A bundle of thin wires, 4.6 mm thick, runs along the axis of a robot's hip drive. As the hip swings, the far end turns by 180 degrees one way and 145 the other. That twist must not reach the plugs at the wires' near end.

The wires enter through a slot in a circuit board, 1.6 mm thick, that stands still. The slot is 11 mm wide with round ends whose centres lie 7 mm apart. One of these centres is on the drive's axis, where the bundle passes. The slot reaches from the axis toward the wires' socket. Components stand close by on the board, and there are no holes to spare.

Please hold the bundle in that slot. 300 a year, two in each robot.

The slot itself can take the torque, because it isn't round. A piece that fills it can't turn, so it needs no screws and no holes.

The grip has the slot's outline, 0.2 mm larger all round, and is pressed in. The 4.6 mm hole sits at the end on the drive's axis, so the wires run straight down the shaft. The bundle is bonded into it, its PTFE insulation etched first so that the adhesive holds, since friction alone would let thin wires creep round.

EPDM gives way when pressed in, and its edge doesn't cut the insulation as the bare board would. At 1.5 mm it is about as thick as the board and takes no room from the parts beside it.

The outline is flat, so it is laser-cut from sheet, without a mould.

CAD program (OpenSCAD, mm):

```openscad
// Leg lead grip. Fills the board's slot and is bonded round a lead that is twisted far, so that no twist reaches its plugs

$fn = 96;

board_hole = 11;
squeeze = 0.2;  // the rubber's oversize on a side
lead_grip_t = 1.5;
knee_bundle = 4.6;
eps = 0.01;

// The cable's way through the board, from the axis toward the second socket: length and width.
length = 7;
width = board_hole;

r = width / 2 + squeeze;

// Two circles and the tangents between them.
module belt(a, ra, b, rb) {
    hull() {
        translate(a) circle(ra);
        translate(b) circle(rb);
    }
}

difference() {
    linear_extrude(lead_grip_t)
        belt([0, 0], r, [-length, 0], r);
    translate([0, 0, -eps])
        cylinder(d = knee_bundle, h = lead_grip_t + 2 * eps);
}
```
